Between two rows of samples, the applicator comb of a gel analyser must be rinsed in water and then dabbed dry on a paper pad of 10 x 60 x 3 mm, its corners rounded to 3.2 mm. Design the removable trough that holds both side by side: the comb's six blades, 0.3 mm thick, span 49.6 mm along the trough, and reach down to 8.7 mm above the floor of its pocket. That pocket measures 28.6 x 76.6 mm, is 4 mm deep, has corners rounded to 3.5 mm and has its right front corner cut off by 6 mm at 45°, while a sample plate's pocket next to it has the left one cut off. The user lifts the trough out, empties it and cleans it with bleach; 150 a year are needed.

Water and pad lie in two parallel pockets, so the comb only has to shift sideways between them. The water pocket is 9 x 60 mm and 10 mm deep, about 5 ml. Its floor is 4 mm up, so the blades can dip to 8.7 mm without touching it, and 60 mm of length leaves them 5 mm at each end. The pad's pocket is 10 x 60 mm and 4 mm deep, which keeps a 3 mm pad 1 mm below the rim. A 3 mm wall keeps the water from the pad.

Outside, the trough is 28 x 76 x 14 mm: 0.3 mm of play a side, and 10 mm standing out to grip. The cut right front corner keeps it out of the sample plate's place.

It is polypropylene, for the bleach, and milled, since 150 a year don't carry a mould. Inside corners have a radius of 3.2 mm for the cutter.

CAD program (CadQuery, mm):

```python
"""Wash trough."""

import cadquery as cq

WARE_L, WARE_W, WARE_H, WARE_KEY = 76, 28, 14, 6
BATH_H = 10
BLOTTER_H = 4


def centred(length, width, height, r, x=0):
    """A pocket with rounded corners, sunk to the given height below the top of the ware."""
    return (
        cq.Workplane("XY", origin=(x, 0, WARE_H - height))
        .box(length, width, height, centered=(True, True, False))
        .edges("|Z")
        .fillet(r)
    )


def ware():
    """The body of the trough, keyed by a front corner."""
    w, n, r = WARE_W / 2, WARE_L / 2, 3.2
    return (
        cq.Workplane("XY")
        .polyline([(w, WARE_KEY - n), (w - WARE_KEY, -n), (-w, -n), (-w, n), (w, n)])
        .close()
        .extrude(WARE_H)
        .edges("|Z")
        .fillet(r)
    )


trough = (
    ware()
    .cut(centred(9, 60, BATH_H, 3.2, -6.5))  # wash water
    .cut(centred(10, 60, BLOTTER_H, 3.2, 6))  # blotter
)

result = trough
```
